Shaft for a 200 W servo motor, 3000 rpm and 6000 at most. Datum is the mounting face, positive toward the output.
- Output: 14 h6 to +30, key 5 x 5 x 20 centred at +17.5, M5 end thread. A pushed-on hub must stop clear of a 3 mm high pilot.
- Shaft seal, 15 bore: lip at +1.4.
- Front bearing 15 x 35 x 11: -15 to -4, held both ways.
- Rotor core with end rings, 14 bore: -58 to -22. A tongue 2.45 wide, 6.35 from the axis, clocks it.
- Brake hub, 12 bore: -86 to -72, key 4 x 4 x 8, wire ring behind it.
- Rear bearing 10 x 26 x 8: -103.8 to -95.8.
- Encoder hub, 8 bore: -124 to -111.

Core, hub and rear bearing go on from the rear. Loads: 200 N radial at +17.5, 67 N thrust either way, 1.69 N m peak, 1.5 N m from the brake.

Everything threads on from one end or the other, so the shaft steps down both ways from an 18 mm collar that backs the front bearing. A circlip groove holds that bearing's other side.

I turn it from C45 bar and grind the seats between centres. The bearings react 260 N and 60 N; the highest nominal bending stress, at the front end of the 14 mm core seat, comes from 60 N x 78 mm and is about 18 MPa. Stiffness and standard bores set the sizes, not strength.

The core seat is knurled to 14.03 mm for a press fit. Behind it the shaft is 13.8 mm, so the packs slide freely up to the knurl and are pressed only along it. A groove 2.5 mm wide, open to the rear, guides their tongues.

The 15 mm diameter runs on under the seal to +4 and ends in a square shoulder, 1 mm proud of the pilot, that stops the customer's hub. Plain C45 bar, under 25 HRC, is too soft for the seal's track: at 6000 rpm the lip rubs at 4.7 m/s, which calls for 55 HRC, or it wears a groove and leaks. So I have this diameter induction-hardened from -2.5 to +3.5 before it is ground, to at least 55 HRC and still 0.3 mm deep after grinding. The hardness may fade out across the circlip groove, 0.4 mm behind, and past the shoulder, as stresses are low there, but it must end short of the output keyway at +7.5, whose corners could crack in the quench.

CAD program (CadQuery, mm):

```python
"""Shaft. Its origin is on the mounting face."""

import math

import cadquery as cq

COVER_L = 34
SHIELD_T = 3
HOUSING_L = 90
FLANGE_T = 8
HOUSING_Z = COVER_L + SHIELD_T
FLANGE_Z = HOUSING_Z + HOUSING_L
FACE_Z = FLANGE_Z + FLANGE_T  # the mounting face
EDGE = 0.3  # broken edges
PILOT_H = 3
OUTPUT_D, OUTPUT_L = 14, 30
KEY_W, KEY_L, KEY_DEPTH = 5, 20, 3
END_THREAD, END_CORE, END_TAP, END_DRILL = 5, 4.2, 10, 13
SHOULDER_Z = FACE_Z + PILOT_H + 1  # a hub that is pushed home stays clear of the pilot
SHAFT_END_Z = FACE_Z + OUTPUT_L
KEY_Z = SHAFT_END_Z - 2.5 - KEY_L / 2
FRONT_BEARING = (15, 35, 11)  # 6202: bore, outside, width
REAR_BEARING = (10, 26, 8)  # 6000
FRONT_BEARING_Z, REAR_BEARING_Z = 120, 31.2  # the rear one has 0.8 of float before it meets the brake
FRONT_BEARING_TOP = FRONT_BEARING_Z + FRONT_BEARING[2]
BEARING_CLIP = (14.3, 1)  # DIN 471 15
HUB_RING = (11, 1, 0.6)  # DIN 7993 A12: groove, wire, radius of the groove; 13 across, it passes through the brake disc
CLIP_PLAY = 0.1
SHEETS = 66
SHEET_T = 0.5
STACK = SHEETS * SHEET_T
STATOR_Z = 78.5
CORE_ID = 14
CORE_KEYWAY_W = 2.5
CORE_KEYWAY_AT = 6.2
BALANCE_T = 1.5
PRESS, BEARING_PRESS, SLIP = 0.03, 0.005, 0.02  # under the core's knurl; the middle of k5; under the brake's and the encoder's hubs
KNURL_Z, LEAD_IN_D = STATOR_Z - BALANCE_T - 1.5, CORE_ID - 0.2  # the core slides this far, then onto a straight knurl that is drawn plain
COLLAR_D, COLLAR_L, NECK_D = 18, 3, 16
SHAFT_Z, STUB_D = 11.5, 8
HUB_Z = 49
HUB_L = 14
HUB_ID = 12
HUB_KEY_W = 4
HUB_KEY_L = 8
HUB_KEY_DEPTH = 2.5
HUB_RING_Z = HUB_Z - 0.4  # in the countersink of the longest hub


def turned(*corners):
    """A solid of revolution about the z axis from corners (diameter, z)."""
    return (
        cq.Workplane("XZ")
        .polyline([(d / 2, z) for d, z in corners])
        .close()
        .revolve(360, (0, 0, 0), (0, 1, 0))
    )


def ring(inner, outer, low, high):
    return turned((inner, low), (outer, low), (outer, high), (inner, high))


def tapped_hole(d, core, tapped, depth):
    """A blind tapped hole that runs from z = 0 downward and ends in the drill's point."""
    return turned((0, 0), (d, 0), (d, -tapped), (core, -tapped), (core, -depth), (0, -depth - 0.18 * core))


def shaft_steps():
    """The shaft's outline as (diameter, z) from its rear end to the output end, z as in the motor."""
    core_end, collar = STATOR_Z + STACK + BALANCE_T, FRONT_BEARING_Z - COLLAR_L
    stub, rear, hub, core, front = STUB_D - SLIP, REAR_BEARING[0] + BEARING_PRESS, HUB_ID - SLIP, CORE_ID + PRESS, FRONT_BEARING[0] + BEARING_PRESS
    rear_top, hub_top = REAR_BEARING_Z + REAR_BEARING[2], HUB_Z + HUB_L
    return [(stub - 1, SHAFT_Z), (stub, SHAFT_Z + 0.5), (stub, REAR_BEARING_Z - 1), (rear - 1, REAR_BEARING_Z - 1), (rear, REAR_BEARING_Z - 0.5), (rear, rear_top),
            (hub - 2 * EDGE, rear_top), (hub, rear_top + EDGE), (hub, hub_top), (LEAD_IN_D - 2 * EDGE, hub_top), (LEAD_IN_D, hub_top + EDGE),
            (LEAD_IN_D, KNURL_Z), (core, KNURL_Z + 0.5), (core, core_end), (NECK_D, core_end), (NECK_D, collar - 1), (COLLAR_D, collar), (COLLAR_D, FRONT_BEARING_Z), (front, FRONT_BEARING_Z),
            (front, SHOULDER_Z - 0.3), (front - 0.2, SHOULDER_Z), (OUTPUT_D, SHOULDER_Z), (OUTPUT_D, SHAFT_END_Z - 0.5), (OUTPUT_D - 1, SHAFT_END_Z)]  # the seal's track, -2.5 to +3.5 from the mounting face, is induction-hardened to 55 HRC or more before grinding


def bearing_groove():
    """The circlip's groove as (diameter, lower z, upper z)."""
    return BEARING_CLIP[0], FRONT_BEARING_TOP, FRONT_BEARING_TOP + BEARING_CLIP[1] + CLIP_PLAY


def keyways():
    """Output, brake hub and core: the z of the middle, length, width, and the floor's distance from the axis."""
    hub_top, core_top = HUB_Z + HUB_L, STATOR_Z + STACK
    return [(KEY_Z, KEY_L, KEY_W, OUTPUT_D / 2 - KEY_DEPTH), (HUB_Z + HUB_L / 2, HUB_KEY_L, HUB_KEY_W, HUB_ID / 2 - HUB_KEY_DEPTH),
            ((hub_top + core_top) / 2, core_top - hub_top + CORE_KEYWAY_W, CORE_KEYWAY_W, CORE_KEYWAY_AT)]


def key_place(z, floor):
    """The floor of a keyway on the +y side, x along the shaft."""
    return cq.Plane(origin=(0, floor, z), xDir=(0, 0, 1), normal=(0, 1, 0))


end_hole = tapped_hole(END_THREAD, END_CORE, END_TAP, END_DRILL)
shaft = turned((0, SHAFT_Z - FACE_Z), *[(d, z - FACE_Z) for d, z in shaft_steps()], (0, OUTPUT_L))

d, low, high = bearing_groove()
shaft = shaft.cut(ring(d, COLLAR_D, low - FACE_Z, high - FACE_Z))

hub_groove = (
    cq.Workplane("XZ")
    .moveTo(HUB_RING[0] / 2 + HUB_RING[2], HUB_RING_Z - FACE_Z)
    .circle(HUB_RING[2])
    .revolve(360, (0, 0, 0), (0, 1, 0))
)
shaft = shaft.cut(hub_groove)

for z, length, width, floor in keyways():
    shaft = shaft.cut(cq.Workplane(key_place(z - FACE_Z, floor)).slot2D(length, width).extrude(width))

shaft = shaft.cut(end_hole.translate((0, 0, OUTPUT_L)))

# grinding centres in both ends
shaft = shaft.cut(turned((0, OUTPUT_L), (6.4, OUTPUT_L), (0, OUTPUT_L - 3.2 / math.tan(math.radians(30)))))
shaft = shaft.cut(turned((0, SHAFT_Z - FACE_Z), (3, SHAFT_Z - FACE_Z), (0, SHAFT_Z - FACE_Z + 2.6)))

result = shaft
```
